A servo motor drives the main turning axis of a robot arm through a spur pair. This part is the small gear on the motor shaft.

- Shaft: Ø32, 54 mm from its end to a Ø40 shoulder, M10 thread in the end. Its parallel key is 10 wide and 40 long, stands 3 mm proud and is centred 27 mm from the shaft end.
- Mating wheel: 116 straight teeth, module 2.5, pressure angle 20°, 25 mm wide. Its axis is 172.5 mm away. One face is level with the shaft end, and the wheel extends from there toward the motor.
- The gear must be held against the shoulder without end play by the screw in the shaft.
- It enters with the motor through a Ø76 opening.
- Torque: 36 N m lasting, 108 N m peak, both ways, at up to 4,500 rpm in oil.
- 400 a year.

The centre distance fixes the tooth count: 2 × 172.5 / 2.5 − 116 = 22.

At 108 N m the tooth force is 108 / 0.0275 = 3.9 kN on 25 mm of width. That gives a contact pressure of about 870 MPa before load factors, too much for soft steel. So the gear is 16MnCr5, hobbed and case-hardened, and its bore is then ground true to the teeth.

At 4,500 rpm the teeth run at π × 0.055 × 75 = 13 m/s, too fast for flanks left as hardening warps them. So the last step is to hone the flanks true to the bore, to class 6 of ISO 1328. The hob leaves 0.03 mm on each flank for that. The process sheet has no step for honing yet, and one must be added before the gear is made. The wheel is case-hardened too and its teeth run as fast, so its designer is asked to have its flanks honed or ground to the same class.

The teeth are 27 mm wide and overlap the wheel at both faces. Behind them the hub is Ø48, just under the root circle of 48.75, so the hob runs out freely over it.

The gear is 54.5 mm long on a 54 mm seat. It stands 0.5 mm past the shaft, so an end washer presses on the gear and not on the shaft.

The keyway is 3.3 mm deep and lies under a tooth, where the rim is thickest. The tip diameter of 60 passes the opening.

CAD program (CadQuery, mm):

```python
"""A1 pinion. z = 0 is its free end, 0.5 mm past the end of the shaft, and +z points toward the motor."""

import math
import cadquery as cq

shaft, shaft_length, key = 32, 58, 10
MOTOR_SPIGOT = 4
module, teeth, width = 2.5, 22, 25
BACKLASH = 0.08  # off the tooth thickness of this gear once it is honed, and as much off its wheel. Case-hardened to 60 HRC, the flanks bear 1,500 MPa against 910 at most
HUB_PROUD = 0.5


def toothed(module, teeth):
    """An involute wheel, pressure angle 20, with a tooth on +x."""
    pitch, pressure = module * teeth / 2, math.radians(20)
    base, tip, root = pitch * math.cos(pressure), pitch + module, pitch - 1.25 * module

    def half_angle(r):
        roll = math.acos(min(base / r, 1))
        return (math.pi * module / 2 - BACKLASH) / (2 * pitch) + math.tan(pressure) - pressure - math.tan(roll) + roll

    def spot(r, k, side):
        angle = 2 * math.pi * k / teeth + side * half_angle(r)
        return r * math.cos(angle), r * math.sin(angle)

    middle = (base + tip) / 2
    wire = cq.Workplane("XY").moveTo(*spot(root, 0, -1))
    for k in range(teeth):
        if k:
            wire = wire.lineTo(*spot(root, k, -1))
        wire = (
            wire.lineTo(*spot(base, k, -1))
            .threePointArc(spot(middle, k, -1), spot(tip, k, -1))
            .lineTo(*spot(tip, k, 1))
            .threePointArc(spot(middle, k, 1), spot(base, k, 1))
            .lineTo(*spot(root, k, 1))
        )
    return wire.close()


def pinion_profile(size=0.5):
    """A profile of (radius, z), with its end corners chamfered."""
    bore, tip, hub, length = shaft / 2, module * (teeth / 2 + 1), shaft / 2 + 8, shaft_length - MOTOR_SPIGOT + HUB_PROUD
    return [
        (bore, size),
        (bore + size, 0),
        (tip - size, 0),
        (tip + 0.01, size),
        (tip + 0.01, width + 2),
        (hub, width + 2),
        (hub, length - size),
        (hub - size, length),
        (bore + size, length),
        (bore, length - size),
    ]


keyway_depth = shaft / 2 + 3.3

blank = cq.Workplane("XZ").polyline(pinion_profile()).close().revolve(360, (0, 0, 0), (0, 1, 0))
keyway = cq.Workplane("XY").box(keyway_depth, key, 60, centered=(False, True, False))  # DIN 6885

result = toothed(module, teeth).extrude(60).intersect(blank).cut(keyway)
```
